When power fails, six springs squeeze a friction disc in our servo motor's brake. This part is the fixed wall it is squeezed against.

From the shaft's axis: the disc rubs between 24 and 30.5 mm radius. It rides on a square hub whose corners reach 22.8 mm and turn inside this part. Three spacers, 6.5 mm across, stand at 34.5 mm radius, 120° apart, and carry the part; M3 screws pass through it and them. The housing round it has a bore of about 78 mm.

The springs push with 464 N. Drag on this face can reach 5.7 N m if the lining grips at its best. The rubbing face must be flat, because the released disc has only 0.15 mm to run free in. Some lining dust is normal. Quantity: 12,000 a year.

A flat ring is enough, so I pierce and blank it from S235 strip, drill the three holes in a jig, and grind both faces flat after that. Blanking alone would leave it too bowed for a 0.15 mm running gap.

The outside is 76 mm, which just covers the spacers and leaves about 1 mm to the housing. The bore is 48 mm: it meets the inner edge of the rubbing band and clears the hub's corners by 1.2 mm. The holes are 3.4 mm for the M3 screws.

It is 3.8 mm thick. Between two spacers, 60 mm apart, a third of the spring force bends a strip 14 mm wide. Taken as a simple beam, that is 155 × 60 / 8 = 1160 N mm on 33.7 mm³, or 34 MPa. Mild steel carries that easily.

The part in FreeCAD (millimetres):

```python
"""Brake plate."""

from math import cos, radians, sin

import FreeCAD as App
import Part
from FreeCAD import Vector

CLEAR = {2.5: 2.9, 3: 3.4, 4: 4.5, 6: 6.6}
YOKE_D = 76
BRAKE_R = 34.5
PLATE_T, PLATE_BORE = 3.8, 48


def polar(r, angle):
    return r * cos(radians(angle)), r * sin(radians(angle))


def circle_of(r, count, first=0):
    return [polar(r, first + k * 360 / count) for k in range(count)]


SPACER_HOLES = circle_of(BRAKE_R, 3, 60)


def tube(d, bore, length):
    outer = Part.makeCylinder(d / 2, length)
    inner = Part.makeCylinder(bore / 2, length + 2, Vector(0, 0, -1))
    return outer.cut(inner)


plate = tube(YOKE_D, PLATE_BORE, PLATE_T)
for x, y in SPACER_HOLES:
    plate = plate.cut(Part.makeCylinder(CLEAR[3] / 2, PLATE_T + 2, Vector(x, y, -1)))

result = plate
Part.show(result)
```
